At the end of each drone arm this part carries the rotor motor and houses its potted speed controller (56 × 46 × 22 mm); 160 a year, in rain and rotor wash. From the motor's axis and the underside of its 102 mm base, which has four M4 threads on a 90 mm circle at 45° to the arm, the arm's 60 mm end face lies 58 mm inboard with its axis 32 mm down, M5 threads 14 mm to each side at depths of 18 and 35 mm, and an 18 mm cable hole at 23.5 mm; a bumper bolts on 49 mm outboard with M4 screws at ±10 mm, 26.5 mm down, and a lamp with its lead and lens hangs below on M3 screws 37 mm to each side. Thrust is 160 N upward and peak torque 7 N m, and the mount must come off the arm again.

The controller needs a dry-sided box and the motor a stiff ring, so one cup of 6061-T6 does both. It is milled from plate, 104 mm across and 42 mm deep, with a 1.5 mm wall and a 2.5 mm floor.

Metal stays where the screws are. The faces to arm and bumper are 5 mm thick, and four lobes take M4 × 40 screws from below into the motor. The lobes' 5.5 mm radius leaves 1.5 mm of metal round the 8 mm counterbores, which reach 5 mm above the floor. A radius of 4.5 mm would leave only 0.5 mm there, and a small offset between the two milling set-ups could break through it. Thrust at 58 mm makes 9.3 N m on the arm's face, which pulls the two lower M5 screws with less than 200 N each.

Those screws go in from inside the cup, because the arm's end is closed. Four 5 mm holes in the outboard face let a 4 mm key reach them while the bumper is off and the controller is out.

The cup is open under the motor, so rain can fall in. Two 4 mm drains in the floor let it out. Inside corners have 6.5 mm radii for the cutter, and tumbling breaks the outer edges.

The model, in FreeCAD:

```python
"""Motor mount. A cup under the motor that houses its drive; z = 0 is its rim."""

import math
import FreeCAD as App
import Part
from FreeCAD import Vector

MOTOR_R = 675
CLEAR, SINK = {3: 3.4, 4: 4.5, 5: 5.5, 6: 6.6}, {4: 8, 5: 10}  # clearance holes and counterbores
FOLD_R = 318
ARM_TO = 294
PLUG_FLANGE = 5
PLUG_SCREWS = [(y, z) for y in (-14, 14) for z in (-3, 14)]
PLUG_WAY = (18, 8.5)
MOTOR_Z = 32  # above the arm's axis
MOUNT_D, MOUNT_H, MOUNT_WALL, MOUNT_FLOOR, MOUNT_EDGE, MOUNT_FILLET = 104, 42, 1.5, 2.5, 2, 6.5
MOUNT_NECK, MOUNT_NOSE = MOTOR_R - FOLD_R - ARM_TO - PLUG_FLANGE, 49  # flats for the arm and the guard
NECK_W, NECK_ROOM, MOUNT_ROOM, MOUNT_LOBE = 56, 50, (-53, 44), 5.5  # the lobes keep 1.5 of metal round the counterbores
DRIVER_WAY = 5  # behind the guard, in line with each screw that holds the mount on its arm
BASE_SCREW_R, BASE_SCREW_SINK = 45, 7.5
GUARD_SCREWS = [(y, -26.5) for y in (-10, 10)]
LENS_SCREW_Y = 37
LAMP_WAY = (34, 8)
DRAIN_D, DRAINS = 4, [(18, -40), (18, 40)]  # rain that falls through the motor
O = Vector(0, 0, 0)
X = Vector(1, 0, 0)
Z = Vector(0, 0, 1)


def sin(degrees):
    return math.sin(math.radians(degrees))


def cos(degrees):
    return math.cos(math.radians(degrees))


def polar(r, count, start=0):
    return [(r * cos(start + 360 * k / count), r * sin(start + 360 * k / count)) for k in range(count)]


def toward(a, b, r):
    """The point at r from a on the way to b."""
    return a + (b - a).normalize() * r


def meet(a, ra, b, rb):
    """The point at ra from a and rb from b, on the left of the way from a to b."""
    way = b - a
    d = way.Length
    along = (ra ** 2 - rb ** 2 + d ** 2) / (2 * d)
    return a + way * (along / d) + Vector(-way.y, way.x, 0) * (math.sqrt(ra ** 2 - along ** 2) / d)


def arc(centre, start, end):
    """The shorter arc round centre."""
    middle = toward(centre, (start + end) * 0.5, (start - centre).Length)
    return Part.Arc(start, middle, end).toShape()


def symmetric(first, last, half):
    """The face between half, an open chain from first to last, and its mirror image across y = 0."""
    edges = half + [e.mirror(O, Vector(0, 1, 0)) for e in half]
    edges += [Part.makeLine(p, Vector(p.x, -p.y, 0)) for p in (first, last)]
    return Part.Face(Part.Wire(Part.sortEdges(edges)[0]))


def drill(part, places, d, depth, way):
    """Holes in the part from each place, along way."""
    return part.cut([Part.makeCylinder(d / 2, depth, place, way) for place in places])


def on(points, z):
    return [Vector(x, y, z) for x, y in points]


BASE_SCREWS = polar(BASE_SCREW_R, 4, 45)
LENS_SCREWS = [(0, -LENS_SCREW_Y), (0, LENS_SCREW_Y)]


def mount_outline():
    r, nose_r, neck_r = MOUNT_D / 2, 10, 12
    x = MOUNT_NOSE - nose_r
    nose = Vector(x, math.sqrt((r - nose_r) ** 2 - x ** 2), 0)
    y = NECK_W / 2 + neck_r
    neck = Vector(-math.sqrt((r + neck_r) ** 2 - y ** 2), y, 0)
    first = Vector(MOUNT_NOSE, nose.y, 0)
    last = Vector(-MOUNT_NECK, NECK_W / 2, 0)
    nose_end, neck_start = toward(O, nose, r), toward(O, neck, r)
    neck_end = Vector(neck.x, NECK_W / 2, 0)
    return symmetric(first, last, [
        arc(nose, first, nose_end),
        arc(O, nose_end, neck_start),
        arc(neck, neck_start, neck_end),
        Part.makeLine(neck_end, last),
    ])


def mount_room():
    r = MOUNT_D / 2 - MOUNT_WALL
    reach = MOUNT_LOBE + MOUNT_FILLET
    front, back = on(BASE_SCREWS[:2], 0)  # centres of the lobes
    corner = Vector(-math.sqrt(r ** 2 - (NECK_ROOM / 2) ** 2), NECK_ROOM / 2, 0)  # where the neck opens

    # centres of the fillets, from the nose to the neck
    x = MOUNT_ROOM[1] - MOUNT_FILLET
    a = Vector(x, front.y - math.sqrt(reach ** 2 - (x - front.x) ** 2), 0)
    b = meet(O, r - MOUNT_FILLET, front, reach)
    c = Vector(-b.x, b.y, 0)
    d = meet(back, reach, corner, MOUNT_FILLET)
    e = Vector(MOUNT_ROOM[0] + MOUNT_FILLET, NECK_ROOM / 2 - MOUNT_FILLET, 0)

    first = Vector(MOUNT_ROOM[1], a.y, 0)
    last = Vector(MOUNT_ROOM[0], e.y, 0)
    front_a, front_b = toward(front, a, MOUNT_LOBE), toward(front, b, MOUNT_LOBE)
    back_c, back_d = toward(back, c, MOUNT_LOBE), toward(back, d, MOUNT_LOBE)
    wall_b, wall_c = toward(O, b, r), toward(O, c, r)
    neck_end = Vector(e.x, NECK_ROOM / 2, 0)
    return symmetric(first, last, [
        arc(a, first, front_a),
        arc(front, front_a, front_b),
        arc(b, front_b, wall_b),
        arc(O, wall_b, wall_c),
        arc(c, wall_c, back_c),
        arc(back, back_c, back_d),
        arc(d, back_d, corner),
        Part.makeLine(corner, neck_end),
        arc(e, neck_end, last),
    ])


NECK_SEATS, NECK_WAY = [Vector(-MOUNT_NECK, y, z - MOTOR_Z) for y, z in PLUG_SCREWS], [Vector(-MOUNT_NECK, 0, PLUG_WAY[1] - MOTOR_Z)]
NOSE_THREADS, LAMP_HOLE = [Vector(MOUNT_NOSE, y, z) for y, z in GUARD_SCREWS], [(-LAMP_WAY[0], 0)]
DRIVER_WAYS = [Vector(MOUNT_NOSE, y, z - MOTOR_Z) for y, z in PLUG_SCREWS]

mount = mount_outline().extrude(Z * -MOUNT_H)
mount = mount.makeChamfer(MOUNT_EDGE, [e for e in mount.Edges if e.CenterOfMass.z < -MOUNT_H + 0.01])
mount = mount.cut(mount_room().extrude(Z * (MOUNT_FLOOR - MOUNT_H)))
mount = drill(mount, on(BASE_SCREWS, 0), CLEAR[4], MOUNT_H, -Z)
mount = drill(mount, on(BASE_SCREWS, BASE_SCREW_SINK - MOUNT_H), SINK[4], BASE_SCREW_SINK, -Z)
mount = drill(mount, NECK_SEATS, CLEAR[5], MOUNT_NECK + MOUNT_ROOM[0], X)
mount = drill(mount, DRIVER_WAYS, DRIVER_WAY, MOUNT_NOSE - MOUNT_ROOM[1] + 1, -X)
mount = drill(mount, NECK_WAY, PLUG_WAY[0], MOUNT_NECK + MOUNT_ROOM[0], X)
mount = drill(mount, NOSE_THREADS, 4, MOUNT_NOSE - MOUNT_ROOM[1] + 1, -X)
mount = drill(mount, on(LENS_SCREWS, MOUNT_FLOOR - MOUNT_H), 3, MOUNT_FLOOR, -Z)
mount = drill(mount, on(LAMP_HOLE, MOUNT_FLOOR - MOUNT_H), LAMP_WAY[1], MOUNT_FLOOR, -Z)
mount = drill(mount, on(DRAINS, MOUNT_FLOOR - MOUNT_H), DRAIN_D, MOUNT_FLOOR, -Z)

result = mount
Part.show(result)
```
